We need a stand for the electronics in a drone's dry collar, 200 a year. Datum: deck top, midway between two 2.4 mm holes at x ±19; y rearward, z up, in mm.

- Flight board, 39 x 29, upright: front face y 16, centre z 17.5, holes x ±16.3, z 28.8.
- Scan driver, 32 x 26, upright: rear face y 6, centre z 16.5, holes (x 13, z 8) and (−13, 25); its lead goes rearward.
- Power board: front face y 37.4, holes x ±23, z 15.5 and 30.5. Inserting the battery pushes it forward with about 10 N.
- Upward camera: seat z 34.7, y −1, screw ears 20 apart, socket beneath.
- Satellite receiver, 18 x 18: same level, y 21.
- Backup battery, 8 x 32 x 16: centre x 30, y 21, z 20.5.

Keep clear of feet at x ±22 to ±32, up to z 8, and screw heads on them up to z 11. The round skin has 37.4 inner radius about z 13.5. Ahead stands the lidar's mount, a 60 mm disc about the same axis: its rear face is at y −9, and two screw heads at x ±16.6, z 30.1 reach back to y −6. Leave open the deck's window for leads, x ±23.5, y 26.5 to 40.5.

Six units at six places, in a space narrowed by two feet, call for one piece with many small posts. I sinter it in PA12, which needs no tool.

A 2 mm upright wall stands between flight board and scan driver. It is 42 mm wide below, 1 mm clear of each foot, and widens to 52 mm at z 12.5. Two 1.6 mm ribs brace it forward to the screw bosses on the deck.

The power board sits on four 5.5 mm posts that start at the wall. Side plates run along them to 6 mm from their ends, so the battery's push goes almost straight into the wall.

A 1.6 mm shelf on top takes camera and receiver, with a 7 mm hole for the camera's socket. The backup battery stands on a 1.2 mm ledge, 0.3 mm above the screw heads. A slot in the wall passes the scan driver's lead. Board posts have 1.75 mm pilot holes for 2.2 mm self-tapping screws.

The part in CadQuery (millimetres):

```python
"""Tower. A wall with a board on each face, arms for the power board, and a shelf for the upward camera and the satellite patch.
The brief's datum lies at (0, -77, 136.5) here; the axes point the same way."""

import cadquery as cq

BODY_R, AXIS_Z, WALL = 39, 150, 1.6
CAMERA_Y = -78
EYE_DEPTH = 2.5
RIB = 1.2
DECK_Z = 136.5
DECK_BOSS_D = 5
DECK_WINDOW = (23.5, -50.5, -36.5)
TOWER_SCREW = (19, -77)
MOUNT_FOOT_X = (22, 32)
TOWER_Y, TOWER_HALF, POST_D, POST_H = (-66, -64), 26, 5.5, 5
GNSS, GNSS_Y, BACKUP, BACKUP_AT = (18, 18, 7), -56, (8, 32, 16), (30, -56, 157)
GLASS_T = 1
CAMERA_W = 15
CAMERA_H = 13
CAMERA_EARS = 20
POWER_Y = -38
POWER_T = 1.6
POWER_HOLES = [(x, z) for x in (-23, 23) for z in (2, 17)]
FLIGHT = (39, 29)
FLIGHT_Z = 154
FLIGHT_HOLES = [(-16.3, 11.3), (16.3, 11.3)]
FLIGHT_POST_H = 3
SCAN_Z = 153
SCAN_HOLES = [(-8.5, -13), (8.5, 13)]
SCAN_LEAD = (21.5, 159.5)
PILOT = {2.2: 1.75, 2.9: 2.3}
SIDES = (1, -1)


def block(x, y, z):
    """A block between two values on each axis."""
    return cq.Workplane(origin=(sum(x) / 2, sum(y) / 2, sum(z) / 2)).box(
        abs(x[1] - x[0]), abs(y[1] - y[0]), abs(z[1] - z[0])
    )


def rods(d, plane, points, start, end):
    """Round bosses, or holes, at the points of a plane, between two heights over it."""
    return (
        cq.Workplane(plane)
        .workplane(offset=start)
        .pushPoints(points)
        .circle(d / 2)
        .extrude(end - start)
    )


def span(half, middle=0):
    return middle - half, middle + half


UP_CAMERA_Z = AXIS_Z + BODY_R - EYE_DEPTH - GLASS_T - 1.3 - CAMERA_H
POWER_AT = cq.Plane((0, POWER_Y, AXIS_Z), (1, 0, 0), (0, -1, 0))
FLIGHT_AT = cq.Plane((0, TOWER_Y[1] + FLIGHT_POST_H, FLIGHT_Z), (-1, 0, 0), (0, 1, 0))
SCAN_AT = cq.Plane((0, TOWER_Y[0] - POST_H, SCAN_Z), (0, 0, 1), (0, -1, 0))
LEVEL = cq.Plane.XY()

narrow, step, shelf = MOUNT_FOOT_X[0] - 1, AXIS_Z - 1, (UP_CAMERA_Z - WALL, UP_CAMERA_Z)

tower = (
    cq.Workplane("XZ", origin=(0, TOWER_Y[1], 0))
    .polyline([
        (narrow, DECK_Z), (narrow, step), (TOWER_HALF, step), (TOWER_HALF, shelf[1]),
        (-TOWER_HALF, shelf[1]), (-TOWER_HALF, step), (-narrow, step), (-narrow, DECK_Z),
    ])
    .close()
    .extrude(TOWER_Y[1] - TOWER_Y[0])
    .union(block(span(narrow), (TOWER_SCREW[1] - 3.5, DECK_WINDOW[1] - 2), (DECK_Z, DECK_Z + 2)))
    .union(block(span(CAMERA_EARS / 2 + 3), (CAMERA_Y - CAMERA_W / 2, GNSS_Y + GNSS[1] / 2), shelf))
)

for s in SIDES:
    y = TOWER_SCREW[1]
    gusset = (
        cq.Workplane("YZ", origin=(s * (narrow - WALL / 2) - WALL / 2, 0, 0))
        .polyline([(y, DECK_Z), (TOWER_Y[0], DECK_Z), (TOWER_Y[0], step + 6), (y, DECK_Z + 5)])
        .close()
        .extrude(WALL)
    )
    arm = block((s * (TOWER_HALF - WALL), s * TOWER_HALF), (TOWER_Y[1], POWER_Y - POWER_T - 6), (step, shelf[0]))
    tower = tower.union(arm).union(gusset)

# a ledge carries the backup store, clear of the screw under it
tower = tower.union(
    block((narrow - 1, BACKUP_AT[0] + BACKUP[0] / 2 - 0.5), span(BACKUP[1] / 2 - 4, BACKUP_AT[1]), (step - RIB, step))
)

ears = [(s * CAMERA_EARS / 2, CAMERA_Y) for s in SIDES]
screws = [(s * TOWER_SCREW[0], TOWER_SCREW[1]) for s in SIDES]
rests = [(s * FLIGHT_HOLES[0][0], -FLIGHT[1] / 2 + 1.5) for s in SIDES]

tower = (
    tower
    .union(rods(POST_D, LEVEL, ears, shelf[1] - 5, shelf[1]))
    .union(rods(DECK_BOSS_D, LEVEL, screws, DECK_Z, DECK_Z + 8))
    .union(rods(3, FLIGHT_AT, rests, 0, -FLIGHT_POST_H - 1))
    .union(rods(POST_D, FLIGHT_AT, FLIGHT_HOLES, 0, -FLIGHT_POST_H - 1))
    .union(rods(POST_D, SCAN_AT, SCAN_HOLES, 0, -POST_H - 1))
    .union(rods(POST_D, POWER_AT, POWER_HOLES, POWER_T, POWER_Y - TOWER_Y[0]))
    .cut(rods(PILOT[2.2], LEVEL, ears, shelf[1] - 5, shelf[1]))
    .cut(rods(PILOT[2.2], LEVEL, screws, DECK_Z, DECK_Z + 8))
    .cut(rods(PILOT[2.2], FLIGHT_AT, FLIGHT_HOLES, 0, -6))
    .cut(rods(PILOT[2.2], SCAN_AT, SCAN_HOLES, 0, -6))
    .cut(rods(PILOT[2.2], POWER_AT, POWER_HOLES, POWER_T, POWER_T + 6))
    .cut(block(span(1.8, SCAN_LEAD[0]), (TOWER_Y[0] - 0.1, TOWER_Y[1] + 0.1), span(4, SCAN_LEAD[1])))
    .cut(rods(7, LEVEL, [(0, CAMERA_Y)], shelf[0], shelf[1]))
)

result = tower
```
